This cover closes the front of a robot's tape laying head and swings up to show its rollers. Positions are (right, up) in mm from the left hinge screw.
- Hinge arms, 16 wide and 10 high, meet its back at (0, 0) and (165, 0). Their friction holds 0.2 N m in all; the cover must stay wherever it is left, up to 120° open.
- It carries a steel strike for a magnet at (-2.5, -82) and at (102, -92).
- It hides a 51 mm pulley that moves from (-13, -41.5) to (47, -41.5), a 50 mm roller at (168, -41) and a 30 mm roller at (129, -114).
- A finger must still reach the left edge of a lever, which runs from (80.5, -112) to (81, -149).
- A fixed nose cover begins along the line from (177, -116) to (142, -148), 1 mm behind this cover's back. A filler piece above it will be shaped to your edge.
- Indoor use, 100 a year.

The cover only has to hide moving parts and stay up when opened, so it is a flat 2 mm sheet of 6061, laser cut and powder coated, with no bend to set up. It weighs about 0.15 kg with its centre 60 mm below the hinges: 1.5 N × 0.06 m = 0.09 N m, half of what the hinges hold.

The upper part is a band 87 mm high with a round left end, which covers the pulley over its whole travel and the large roller. A skirt reaches down over the small roller. Its left edge stops at 85.5, so the finger lever stays in reach, and its lower right edge runs at 45° beside the nose cover.

Two tabs, 16 x 10 mm, match the ends of the hinge arms. Four 4.5 mm holes take the screws of arms and strikes.

The model, in build123d:

```python
"""Main cover, seen from the front: X is right, Y is up. The left hinge screw is at (58, 296), and Z = 0 is the cover's back."""

import math
from build123d import *

def polar(centre, radius, angle):
    return centre[0] + radius * math.cos(math.radians(angle)), centre[1] + radius * math.sin(math.radians(angle))


CLEAR = {2.5: 2.9, 3: 3.4, 4: 4.5, 5: 5.5, 6: 6.6}
COVER_T, COVER_TOP, COVER_R, COVER_LEFT = 2, 295, 43.5, -3.5
COVER_LOBE, COVER_LOBE_R = (229, 254), 35
SKIRT_X, SKIRT_LOW, NOTCH_X = 143.5, 142, 234.5
HINGE_X = (58, 223)
HINGE_W = 16
HINGE_Z = 296
HINGE_H = 10
CATCHES = [(55.5, 214), (160, 204)]


def outline(*corners):
    """A closed outline through (u, v) or (u, v, radius)."""
    with BuildSketch(mode=Mode.PRIVATE) as sketch:
        with BuildLine():
            Polyline(*[c[:2] for c in corners], close=True)
        make_face()
        for corner in corners:
            if len(corner) > 2:
                fillet(sketch.vertices().sort_by_distance((*corner[:2], 0))[0], corner[2])
    face = sketch.sketch.face()
    return face if face.normal_at().Z > 0 else -face


def wrap(wheels, out=0.0, closed=False):
    """Lines and arcs of a band laid round wheels (u, v, radius; clockwise if positive), so far out from them."""
    rim = lambda w, heading: polar(w, w[2] + out, heading + 90)
    pairs = list(zip(wheels, wheels[1:] + wheels[:1] * closed))
    headings = [math.degrees(math.atan2(q[1] - p[1], q[0] - p[0]) - math.asin((p[2] - q[2]) / math.dist(p[:2], q[:2]))) for p, q in pairs]
    edges = []
    for k, ((p, q), heading) in enumerate(zip(pairs, headings)):
        edges.append(Edge.make_line(rim(p, heading), rim(q, heading)))
        if closed or k + 1 < len(pairs):
            onward, hand = headings[(k + 1) % len(pairs)], math.copysign(1, q[2])
            half = hand * (hand * (heading - onward) % 360) / 2
            edges.append(Edge.make_three_point_arc(rim(q, heading), rim(q, heading - half), rim(q, onward)))
    return edges


def link(*wheels):
    """The outline round bosses, clockwise; a negative radius is a hollow."""
    face = Face(Wire(wrap(list(wheels), closed=True)))
    return face if face.normal_at().Z > 0 else -face


def slab(face, start, end, mode=Mode.ADD, plane=Plane.XY):
    """Extrudes an outline from one height to another."""
    extrude(plane.offset(start) * face, amount=end - start, dir=plane.z_dir, mode=mode)


def on(z, points):
    """Places for holes that go down from the height z."""
    return [Pos(*p, z) for p in points]


def holes(places, d, depth):
    with Locations(*places):
        Cylinder(d / 2, depth, align=(Align.CENTER, Align.CENTER, Align.MAX), mode=Mode.SUBTRACT)


def rounded(u, v, radius):
    return outline((u[0], v[0], radius), (u[1], v[0], radius), (u[1], v[1], radius), (u[0], v[1], radius))


def cover_lobe(gap):
    """The main cover's rounded right end, with the hollow that leads down from it."""
    return [(*COVER_LOBE, COVER_LOBE_R + gap), (NOTCH_X + 8, 212.5, gap - 8)]


low, centre = COVER_TOP - 2 * COVER_R, (COVER_LEFT + COVER_R, COVER_TOP - COVER_R)
with BuildPart() as cover:
    slab(link((*centre, COVER_R), (242, COVER_TOP - 3, 3), *cover_lobe(0), (NOTCH_X - 1, 183, 1), (193, SKIRT_LOW + 2, 2), (SKIRT_X + 3, SKIRT_LOW + 3, 3), (SKIRT_X - 10, low - 10, -10)), 0, COVER_T)
    for x in HINGE_X:
        slab(rounded((x - HINGE_W / 2, x + HINGE_W / 2), (HINGE_Z - HINGE_H / 2, HINGE_Z + HINGE_H / 2), 1), 0, COVER_T)
    holes(on(COVER_T, [(x, HINGE_Z) for x in HINGE_X] + CATCHES), CLEAR[4], COVER_T)

result = cover.part
```
